Both ends of a motor's stator core need a part that insulates the teeth and shapes the coils, 40,000 a year. The core has a 61.6 mm bore, twelve teeth 9 mm wide, slots that end 44.6 mm from the axis, and three 2.2 mm holes on a 93.6 mm circle; 0.25 mm slot films stand 2 mm out of its face. A needle winds 36 turns of 0.9 mm wire on each tooth, between 34 and 44 mm from the axis, in up to four layers. After that a folded film wedge, 6.6 mm wide at 33 mm from the axis, is pushed into each slot from the end. On one end a circuit board lies 10 mm above the core, with three 2.3 mm holes on that same circle; the housing leaves a 99 mm bore, and the winding may reach 130 °C.

One moulding serves both ends, so one tool is enough. PBT with 30 per cent glass stands the winding's heat and pull, and the V0 grade resists flame.

A rim 10 mm high carries the board. From it a saddle runs in over each tooth, 3.6 mm thick, with corners rounded to 1.1 mm for the wire. Below a step at 2.3 mm the saddle is narrower than the tooth, which leaves room for the films' ends. Above it the saddle is 9.6 mm wide and laps over them, so wire never meets the iron's edge. The mould parts at this step.

Horns at the inner ends are 8 mm high. Four layers on the saddle reach about 7.5 mm, so the coil can't slip into the bore.

Three 1.9 mm pegs run right through. They locate the frame in the core and the board on the frame.

The model, in CadQuery:

```python
"""Insulating frame. Covers one end of the core: a rim that carries the board, and on each tooth a horn and a saddle that laps the liners."""

import cadquery as cq

DRAFT = 1
TEETH, TOOTH_W = 12, 9
SLOT_NECK = 32
PEG_CIRCLE = 93.6
PEG_D = 1.9
PEG_H = 2.5
FILM_T = 0.25
LINER_OVER = 2  # past each end of the core: 2.3 of creepage from wire to iron, round the film's end
FORMER_T, FORMER_WALL, FORMER_H, FORMER_OVER, FORMER_R = 3.6, 2, 10, FILM_T + 0.05, 1.1
HORN_W = 10.4  # the wedges pass between the horns
FORMER_STEP, FORMER_PLAY = LINER_OVER + 0.3, 0.2  # room for the liners' ends

half, rim, horn = TOOTH_W / 2 + FORMER_OVER, PEG_CIRCLE / 2, SLOT_NECK + 1
foot = TOOTH_W / 2 - FORMER_PLAY
side = [(foot - 0.05, 0), (foot, FORMER_STEP), (half, FORMER_STEP), (half - 0.05, FORMER_T)]
saddle = (
    cq.Workplane("YZ", origin=(horn, 0, 0))
    .polyline(side + [(-y, z) for y, z in side[::-1]])
    .close()
    .extrude(rim - horn)
    .edges("|X and >Z")
    .fillet(FORMER_R)
)
horn_plate = (
    cq.Workplane("XY", origin=(horn, 0, FORMER_STEP))
    .placeSketch(cq.Sketch().rect(FORMER_WALL, HORN_W).vertices().fillet(0.6))
    .extrude(FORMER_H - FORMER_STEP - 2, taper=DRAFT)
)
former = saddle.union(horn_plate)

frame = (
    cq.Workplane("XZ")
    .polyline([(rim - 1.25, 0), (rim + 1.25, 0), (rim + 1.3, FORMER_STEP), (rim + 1.1, FORMER_H), (rim - 1.1, FORMER_H),
               (rim - 1.3, FORMER_STEP)])
    .close()
    .revolve(360, (0, 0, 0), (0, 1, 0))
)
for tooth in range(TEETH):
    frame = frame.union(former.rotate((0, 0, 0), (0, 0, 1), 360 * tooth / TEETH))

pegs = (
    cq.Workplane("XY", origin=(0, 0, -PEG_H))
    .polarArray(rim, 0, 360, 3)
    .circle(PEG_D / 2)
    .extrude(FORMER_H + 2 * PEG_H)
)
frame = frame.union(pegs).edges("<Z or >Z").chamfer(0.3)

result = frame
```
